Belt drives run along both outer sides of a robot's wrist housing, in a dusty packing hall. This cover shuts one side, and fitters take it off to reach the belt.

- Seat: a flat rim 14 mm wide round an opening with round ends, 828 × 204 over all. The end arcs centre on x = 0 and x = 624. A 1 mm gasket lies on it. On the side with the pulleys at 0 and 520, a bore 190 mm across about x = 0 leaves only the outer 7 mm of the rim round that end.
- M5 threads in the rim: x = 36, 183, 330, 477 and 624 at z = ±95, and one at x = 719, z = 0.
- Pulleys up to 97 mm across stand 17.5 mm out of the seat. Their end screws, 10 mm across, stand out 27.5 mm.
- Pulley centres: x = 0 and 520 on one side of the housing, x = 0 and 384 on the other.
- The cover may stand out 60 mm at most, as the arm enters racks and may knock against them.
- 600 a year, two to an arm.

One cover should fit both sides, so that the plant keeps one spare. The screw pattern is symmetrical about the long axis, and the inside clears all three pulley positions.

It is cast in A356 with a 6 mm top and sides 14 mm thick at the rim, which stands knocks and adds little weight at the arm's end. A sand pattern pays at 600 a year; a deep press tool would not. The rim is milled flat for the gasket.

The body is 31 mm high and 25 deep inside. The pulleys' end screws reach 27.5 - 1 = 26.5 mm above the rim's face, so a long panel is raised by 7 mm and gives them 32. Over the seat the cover stands 39 mm out with its gasket. Its outer edge is rounded to 27 mm, so that it slides off a rack post.

Eleven notches let the screws bear 9 mm above the rim, so that short M5 screws do and their heads lie inside the outline. The notches are milled, as they have no draft and leave only 2.4 mm of wall toward the inside, too thin to cast in sand.

The model, in FreeCAD:

```python
"""Side cover. The rim's face is z = 0 and the top points to +z; the brief's z runs along y here."""

import math

import FreeCAD as App
import Part
from FreeCAD import Vector

DRAFT = 1.5  # on cast walls


def corners(u, v, centre=(0, 0)):
    return [(centre[0] + a * u, centre[1] + b * v) for a, b in ((1, 1), (-1, 1), (-1, -1), (1, -1))]


CLEARANCE = {5: 5.5}
FORK_R = 102
FORK_SPAN = 624
FORK_WALL = 14
COVER_FIRST = 36
COVER_HIGH = 31
COVER_ROUND = 27
COVER_WALL = 6
PANEL_HIGH = 7
PANEL, PANEL_EDGE = [(-54, -62, 22), (-8, 62, 125), (686, 62, 60), (686, -62, 60)], 13  # the raised panel and the width of its slope


def outline(points, z):
    """The closed wire round an outline at a height. The third number of a point rounds its corner."""
    stops = []
    for before, corner, after in zip(points[-1:] + points[:-1], points, points[1:] + points[:1]):
        at = Vector(corner[0], corner[1], z)
        a = (Vector(before[0], before[1], z) - at).normalize()
        b = (Vector(after[0], after[1], z) - at).normalize()
        half = math.acos(a.dot(b)) / 2
        run = corner[2] / math.tan(half)
        middle = at + (a + b).normalize() * (corner[2] / math.sin(half) - corner[2])
        stops.append((at + a * run, middle, at + b * run))
    edges = []
    for stop, following in zip(stops, stops[1:] + stops[:1]):
        edges.append(Part.Arc(*stop).toShape())
        if (following[0] - stop[-1]).Length > 1e-6:
            edges.append(Part.LineSegment(stop[-1], following[0]).toShape())
    return Part.Wire(edges)


def slab(length, width, r=0, centre=(0, 0)):
    return [(*corner, r) for corner in corners(length / 2, width / 2, centre)]


def inset(points, by):
    """A convex outline moved inward, or outward if by is negative."""
    turn = math.copysign(1, sum(p[0] * q[1] - p[1] * q[0] for p, q in zip(points, points[1:] + points[:1])))
    moved = []
    for before, corner, after in zip(points[-1:] + points[:-1], points, points[1:] + points[:1]):
        at = Vector(corner[0], corner[1], 0)
        a = (at - Vector(before[0], before[1], 0)).normalize()
        b = (Vector(after[0], after[1], 0) - at).normalize()
        at = at + Vector(-(a + b).y, (a + b).x, 0) * (turn * by / (1 + a.dot(b)))
        moved.append((at.x, at.y, corner[2] - by))
    return moved


def prism(points, low, high, draft):
    """An outline drawn out along z; it narrows toward the second height."""
    top = inset(points, abs(high - low) * math.tan(math.radians(draft)))
    return lofted([outline(points, low), outline(top, high)])


def lofted(wires):
    return Part.makeLoft(wires, True, True)


def round_top(solid, radius, high):
    """Fillets the edges that lie at a height."""
    return solid.makeFillet(radius, [e for e in solid.Edges if abs(e.CenterOfMass.z - high) < 1e-3])


def cheek_outline(inset=0):
    return slab(FORK_SPAN + 2 * (FORK_R - inset), 2 * (FORK_R - inset), FORK_R - inset, (FORK_SPAN / 2, 0))


def cover_skin():
    skin = round_top(prism(cheek_outline(), 0, COVER_HIGH, DRAFT), COVER_ROUND, COVER_HIGH)
    panel = lofted([outline(inset(PANEL, -1.5 * PANEL_EDGE), COVER_HIGH - PANEL_HIGH / 2), outline(PANEL, COVER_HIGH + PANEL_HIGH)])
    return skin.fuse(panel).removeSplitter()


COVER_SPOTS = [(x, z * (FORK_R - FORK_WALL / 2)) for x in range(COVER_FIRST, FORK_SPAN + 1, (FORK_SPAN - COVER_FIRST) // 4) for z in (1, -1)] + [(FORK_SPAN + FORK_R - FORK_WALL / 2, 0)]


def cover_room():
    """Under the panel the cover stands clear of the pulleys."""
    floor = COVER_HIGH - COVER_WALL
    room = round_top(prism(cheek_outline(FORK_WALL), -6, floor, DRAFT), COVER_ROUND - FORK_WALL, floor)
    panel = lofted([outline(inset(PANEL, -COVER_WALL), floor - 3), outline(inset(PANEL, COVER_WALL), floor + PANEL_HIGH)])
    return room.fuse(panel).removeSplitter()


COVER_SEAT, COVER_NOTCH = 9, 10  # where the screws bear; the width of the notch round each head


def cover_notches():
    """A notch at each screw, open toward the cover's edge."""
    r, far = COVER_NOTCH / 2, 2 * COVER_NOTCH
    end = Part.Arc(Vector(0, r, 0), Vector(-r, 0, 0), Vector(0, -r, 0)).toShape()
    sides = Part.makePolygon([Vector(0, -r, 0), Vector(far, -r, 0), Vector(far, r, 0), Vector(0, r, 0)])
    notch = Part.Face(Part.Wire([end] + sides.Edges)).extrude(Vector(0, 0, COVER_HIGH))
    notches = []
    for x, y in COVER_SPOTS:
        angle = math.degrees(math.atan2(y, x - min(max(x, 0), FORK_SPAN)))
        place = App.Placement(Vector(x, y, COVER_SEAT), App.Rotation(Vector(0, 0, 1), angle))
        notches.append(notch.transformed(place.toMatrix()))
    return notches


screws = [Part.makeCylinder(CLEARANCE[5] / 2, COVER_SEAT + 2, Vector(x, y, -1)) for x, y in COVER_SPOTS]

cover = cover_skin().cut(cover_room())
cover = cover.cut(cover_notches())
cover = cover.cut(screws)

result = cover
Part.show(result)
```
